Inside a powered seat, two ribs take the lift's push to the seat's shell; two are needed a year. From the knee axis, measured along the seat and toward the sitter, each rib holds a 10 mm hinge pin at (0, 0), an 8 mm lift pin at (72.5, -28.5) and a 20 mm square aluminium cross tube at (222, -4), and it supports an aluminium skin of 32 mm inside radius at the knee that rises to a crown just over 40 mm high near 135 and must stop before a cross wall at 261. The lift pushes each rib with 400 N, a blocked seat answers with 106 N at 294, and when lowered a base tube lies 42 mm under the axis between 12 and 32.

The pins, tube and skin lie in one plane, so each rib is a 3 mm 5052 plate, laser cut, which welds to the aluminium skin and tube. The lift pin presses on its bore with 400 / (8 × 3) = 17 MPa, with 8 mm of metal round it.

From the lift pin the lower edge sweeps up in a 60 mm hollow, which removes metal that carries little. Toward the knee it stays 6 mm above the base tube when the seat is down.

An 80 × 18 mm slot lightens the deep middle. There the blocked seat's moment, 106 N × 175 mm, bends the rib to only about 12 MPa. The cross tube passes through a closed 20.2 mm square window and is welded all round. The pin bores are reamed in line after welding.

The part in OpenSCAD (millimetres):

```openscad
// Seat rib.

$fn = 96;

SEAT_LENGTH = 294;
LIFT_LEVER = [72.5, -28.5];
PLATE = 3;
SHELL = 1;
TUBE = 20;
SEAM = 0.2;
KNEE_R = 33;
HIP_R = 30;
CROWN = [135, 43, 600];
HIP_NOTCH = [74.3, 262];
SEAT_TUBE = [222, -4];
LIFT_PIN = 8;
HINGE_PIN = 10;
eps = 0.01;

function polar(radius, angle, about = [0, 0]) =
    [about[0] + radius * cos(angle), about[1] + radius * sin(angle)];

function heading(a, b) = atan2(b[1] - a[1], b[0] - a[0]);

// The angle at which the straight from circle a to circle b touches both.
// A circle is [x, y, r], passed anticlockwise, or clockwise if r < 0.
function side(a, b) =
    heading(a, b) + asin((a[2] - b[2]) / norm([b[0] - a[0], b[1] - a[1]])) - 90;

// The turn from one angle to another, anticlockwise, or clockwise if r < 0.
function sweep(from, to, r) =
    ((to - from) % 360 + 360) % 360 - (r < 0 ? 360 : 0);

// The arc round circle c, between the straights from a and to b.
function arc(a, c, b) =
    let (from = side(a, c), turn = sweep(from, side(c, b), c[2]))
    [for (i = [0:$fn]) polar(c[2], from + turn * i / $fn, c)];

// Straights and arcs round the circles.
module outline(circles) {
    n = len(circles);
    polygon([
        for (i = [0:n - 1])
            each arc(circles[(i + n - 1) % n], circles[i], circles[(i + 1) % n])
    ]);
}

// Round holes, to be cut from a sketch.
module holes(d, places) {
    for (p = places)
        translate(p) circle(d = d);
}

function seat_top(by = 0) = [
    [SEAT_LENGTH, 0, HIP_R - by],
    [CROWN[0], CROWN[1] - CROWN[2], CROWN[2] - by],
    [0, 0, KNEE_R - by]
];

module tube_notch(at = SEAT_TUBE) {
    translate(at) square(TUBE + SEAM, center = true);
}

module slot(length, width) {
    hull()
        for (x = [-1, 1] * (length - width) / 2)
            translate([x, 0]) circle(d = width);
}

end = HIP_NOTCH[1] - SHELL;

module rib() {
    linear_extrude(height = PLATE)
        difference() {
            outline(concat(seat_top(SHELL), [concat(LIFT_LEVER, 12), [135, -75, -60]]));
            translate([end, -50]) square(100);
            tube_notch();
            holes(HINGE_PIN, [[0, 0]]);
            holes(LIFT_PIN, [LIFT_LEVER]);
            translate([150, 16]) slot(80, 18);
        }
}

rib();
```
